- Upper of two decks that hold a small quadcopter's arms; 300 a year, as light as the load allows.
- Datum: craft's centre, x left, y aft, mm.
- Four arms at 45°: tenons 5.00 long, 5 thick, with 0.4 lead-ins, centred 34 out; each arm also rises outside the deck from 42.7 out.
- M3 screws at (±29.7, ±19.7), (±22.5, ±32), (±10.5, ±72).
- Nose passes between camera cheeks 27 apart, ahead of y -63.4.
- Side covers' wedges point inward, edges at 45° that would meet at x ±18.5; a 1.5 radius ends the tips at ±19.1.
- Tail: a 45° key with its apex at y 70.4; a USB socket, 3.2 x 8.9, at (10.5, 61.2).
- Covers on top hide 6.8 each side of the centreline as far aft as y 42.5, and 18 for y -42 to -25 and 24 to 39, narrowing at 45° toward the middle. A cable plug passes at y 23.5.
- Posts or spacers stand below at every screw.
- Load: 900 N in plane on any tenon. Outdoor use.

The tenon load sets this plate. I rout it from 7075-T6, 2.5 mm thick. Each mortise is 4.96 mm long, so a 5.00 mm tenon presses in 0.04 mm tight. Corner reliefs make room for the 2 mm cutter's radius and leave 4.5 mm² of bearing once the tenon's lead-in is taken off: 900 / 4.5 = 200 MPa, against a yield near 503.

The edge is square to each arm at 42.5 mm, 0.2 mm short of the arm. That leaves 5.6 mm of metal outside the mortise, which sees 900 / (2 x 5.6 x 2.5) = 32 MPa in shear.

Most of the mass comes out where it can't be seen. Three windows lie under the covers, and the rear one passes the cable plug. Pockets in the underside leave at least 0.8 mm, also under the shallow grooves on top. Notches at flanks and tail take the wedges and the key, and a 4.2 x 10 mm slot clears the USB socket. Its twin at x -10.5, a 3 x 14.5 mm slot at y 53.8 and a notch on each side of the tail's neck only save mass, and stay in view.

The model, in CadQuery:

```python
"""Top plate."""

import math
import cadquery as cq

ROOT2 = math.sqrt(2)
PLATE = 2.5
OUTER_POST, INNER_POST, BRACE_ROOT = (29.7, 19.7), (22.5, 32), (10.5, 72)
M3_CLEAR = 3.2
INSIDE_R, RELIEF_R, RELIEF_IN = 1.1, 1.05, 0.65  # corners that a 2 mm router cutter leaves
PLAY = 0.1  # across a tenon in its mortise
PINCH = 0.02
DECK_HALF, DECK_EDGE, WAIST = 34, 42.5, 17.5  # half width, bevel square to the arms, apex of the side notch
NOSE_TIP, NOSE_SHOULDER = -75.5, -62.8
TAIL_HALF, TAIL_END, TAIL_NOTCH = 16, 77, 69.5
TAIL_SLOT_Y, GROOVE_DEPTH = 61.2, 0.8
DECK_RIM = 2
DECK_SKIN = 0.8
CUTOUT_R = 2.1
BAY_HALF, SPINE_BAY_HALF, SPINE_POCKET = 17.5, 6.3, (2.5, 29)  # half widths of the windows between the arms and along the centreline; the middle pocket's y and length
ARM_T = 5
TENON_AT = 34
TENON = 5
CAGE_HALF = 13.5
CHEEK_T = 2
CHEEK_OUT = CAGE_HALF + CHEEK_T
GAP = 0.2
GPS_LEAD_Y = 23.5
GPS_LEAD_HOLE = 6.5


def rounded(*corners):
    """A polygon whose corners are (x, y) or (x, y, radius)."""
    points = [c[:2] for c in corners]
    sketch = cq.Sketch().polygon([*points, points[0]])
    for x, y, radius in (c for c in corners if len(c) == 3):
        sketch = sketch.vertices(cq.selectors.NearestToPointSelector((x, y, 0))).fillet(radius).reset()
    return sketch


def both_sides(*half):
    """The corners of one side, followed by their mirror images."""
    return [*half, *[(-c[0], *c[1:]) for c in reversed(half) if c[0]]]


def pair(x, y):
    return [(x, y), (-x, y)]


def four(x, y):
    return pair(x, y) + pair(x, -y)


def mortise(length):
    """A slot for an arm's tenon, with relieved corners."""
    reliefs = (
        cq.Workplane()
        .rarray(length - 2 * RELIEF_IN, ARM_T + PLAY - 2 * RELIEF_IN, 2, 2)
        .circle(RELIEF_R)
        .extrude(PLATE)
    )
    return cq.Workplane().rect(length, ARM_T + PLAY).extrude(PLATE).union(reliefs)


def cutout(*corners):
    """A window or pocket with round corners."""
    return rounded(*[(x, y, CUTOUT_R) for x, y in corners])


bevel = DECK_EDGE * ROOT2
outline = rounded(*both_sides(
    (CAGE_HALF - GAP, NOSE_TIP, 3), (CAGE_HALF - GAP, NOSE_SHOULDER, INSIDE_R), (CHEEK_OUT, NOSE_SHOULDER), (CHEEK_OUT, CHEEK_OUT - bevel, 2),
    (DECK_HALF, DECK_HALF - bevel, 2), (DECK_HALF, WAIST - DECK_HALF, 3), (WAIST, 0, 2.5), (DECK_HALF, DECK_HALF - WAIST, 3),
    (DECK_HALF, bevel - DECK_HALF, 2), (12.2, bevel - 12.2, 1), (8, 43.7, 1.7), (5.4, 46.3, 1.7), (TAIL_HALF, 56.9, 2),
    (TAIL_HALF, TAIL_END, 4.5), (TAIL_END - TAIL_NOTCH, TAIL_END, 2), (0, TAIL_NOTCH, INSIDE_R)))
socket, plug = mortise(TENON - 2 * PINCH), GPS_LEAD_Y - GPS_LEAD_HOLE / 2
windows = [  # roofed by the covers; the last passes the cable plug
    cutout(*both_sides((SPINE_BAY_HALF, -BRACE_ROOT[1]), (SPINE_BAY_HALF, -45))),
    cutout(*both_sides((10.5, -42), (BAY_HALF, -35), (BAY_HALF, -25.5), (7, -15))),
    cutout(*both_sides((13.5, plug), (BAY_HALF, plug + 4), (BAY_HALF, 35), (13.5, 39)))]
waist = cutout(*both_sides((7.5, -13.5), (16, -22), (23, -15), (30.5, -15), (WAIST - DECK_RIM, 0), (30.5, 15), (23, 15), (17, 21), (14.5, 18.5)))

plate = cq.Workplane().placeSketch(outline).extrude(PLATE)
for window in windows:
    plate = plate.cut(cq.Workplane().placeSketch(window).extrude(PLATE))
for angle in (45, 135, 225, 315):
    plate = plate.cut(socket.translate((TENON_AT, 0, 0)).rotate((0, 0, 0), (0, 0, 1), angle))
holes = (
    cq.Workplane()
    .pushPoints([*four(*OUTER_POST), *four(*INNER_POST), *four(*BRACE_ROOT)])
    .circle(M3_CLEAR / 2)
    .extrude(PLATE)
)
plate = plate.cut(holes)
plate = plate.cut(cq.Workplane().center(0, 53.8).slot2D(14.5, 3, 90).extrude(PLATE))
for x, y in pair(BRACE_ROOT[0], TAIL_SLOT_Y):
    plate = plate.cut(cq.Workplane().center(x, y).rect(4.2, 10).extrude(PLATE).edges("|Z").fillet(1.6))

# two grooves beside the middle cover in each quarter
for side, way in four(1, 1):
    grooves = (
        cq.Workplane(origin=(0, 0, PLATE - GROOVE_DEPTH))
        .pushPoints([(side * 12.8, way * 6.2), (side * 12.6, way * 12.8)])
        .slot2D(11, 2.6, 45 * side * way)
        .extrude(GROOVE_DEPTH)
    )
    plate = plate.cut(grooves)

# a pocket in the underside, deeper between the grooves
plate = plate.cut(cq.Workplane().placeSketch(waist).extrude(PLATE - GROOVE_DEPTH - DECK_SKIN))
spine = (
    cq.Workplane()
    .center(0, SPINE_POCKET[0])
    .rect(2 * SPINE_BAY_HALF, SPINE_POCKET[1])
    .extrude(PLATE - DECK_SKIN)
    .edges("|Z")
    .fillet(CUTOUT_R)
)
plate = plate.cut(spine)

result = plate
```
